Hang a round steel tank, 365 mm in outside diameter, from a fixed holder plate on each side. Take the tank's axis and the bracket's mid-height as the datum. The holder's bearing face is vertical, 183 mm to the side of the axis, and its front edge lies 78 mm behind the axis. Two M8 bolts come through it from outside, 96 mm behind the axis and 35 mm above and below the datum; a spanner can't reach behind them once the tank is in place. Each side carries up to 660 N in a jolt, acting down at the tank's axis. There is free room to 150 mm behind the axis. A year's production takes 4,000 brackets, for left and right together.

The weight acts 96 mm ahead of the bolts, so they also hold a moment of 63 N·m. Over their 70 mm pitch that is about 900 N each, which M8 bolts in a 3 mm plate bear easily.

The bracket is a channel folded from 3 mm S235, 108 mm high. Its web lies on the holder's face, and its two arms, 36 mm deep, are cut to the tank's radius and welded to the wall. The arms sit far apart, so the welds share the moment as a couple.

A tab carries the web on ahead of the arms. The 9 mm holes then lie 32 mm from the front edge; without it they would lie 10. Between web and tank there is room for nuts welded on beforehand.

The shape is symmetrical about mid-height, so the same piece turned over serves the other side. It is laser-cut, folded and coated after welding.

CAD program (CadQuery, mm):

```python
"""Tank bracket. Origin: on the tank's axis."""

import cadquery as cq

HEAVY = 3
CLEAR = {4: 4.5, 5: 5.5, 6: 6.6, 8: 9, 12: 13}  # clearance holes
HOLDER_H = 100
HOLDER_PITCH = 70
HOLDER_X = 183
HOLDER_BOLT_Y = -86
HOLDER_ROWS = (-HOLDER_PITCH / 2, HOLDER_PITCH / 2)
TANK_Y = -182
TANK_R = 182.5

h, y = HOLDER_H / 2 + 4, HOLDER_BOLT_Y - TANK_Y
bend = 2 * HEAVY  # outer bend radius

channel = (
    cq.Workplane("XZ", origin=(0, y + 26, 0))
    .moveTo(130, -h)
    .lineTo(HOLDER_X - bend, -h)
    .tangentArcPoint((bend, bend))
    .lineTo(HOLDER_X, h - bend)
    .tangentArcPoint((-bend, bend))
    .lineTo(130, h)
    .lineTo(130, h - HEAVY)
    .lineTo(HOLDER_X - bend, h - HEAVY)
    .tangentArcPoint((HEAVY, -HEAVY))
    .lineTo(HOLDER_X - HEAVY, -h + bend)
    .tangentArcPoint((-HEAVY, -HEAVY))
    .lineTo(130, -h + HEAVY)
    .close()
    .extrude(36)
)
tab = cq.Workplane("XY", origin=(HOLDER_X - HEAVY / 2, y - 20, 0)).box(HEAVY, 24, 2 * h - 4 * HEAVY)
tank = cq.Workplane("XY").circle(TANK_R).extrude(HOLDER_H, both=True)
holes = (
    cq.Workplane("YZ", origin=(HOLDER_X, 0, 0))
    .pushPoints([(y, z) for z in HOLDER_ROWS])
    .circle(CLEAR[8] / 2)
    .extrude(10, both=True)
)

result = channel.union(tab).cut(tank).cut(holes)
```
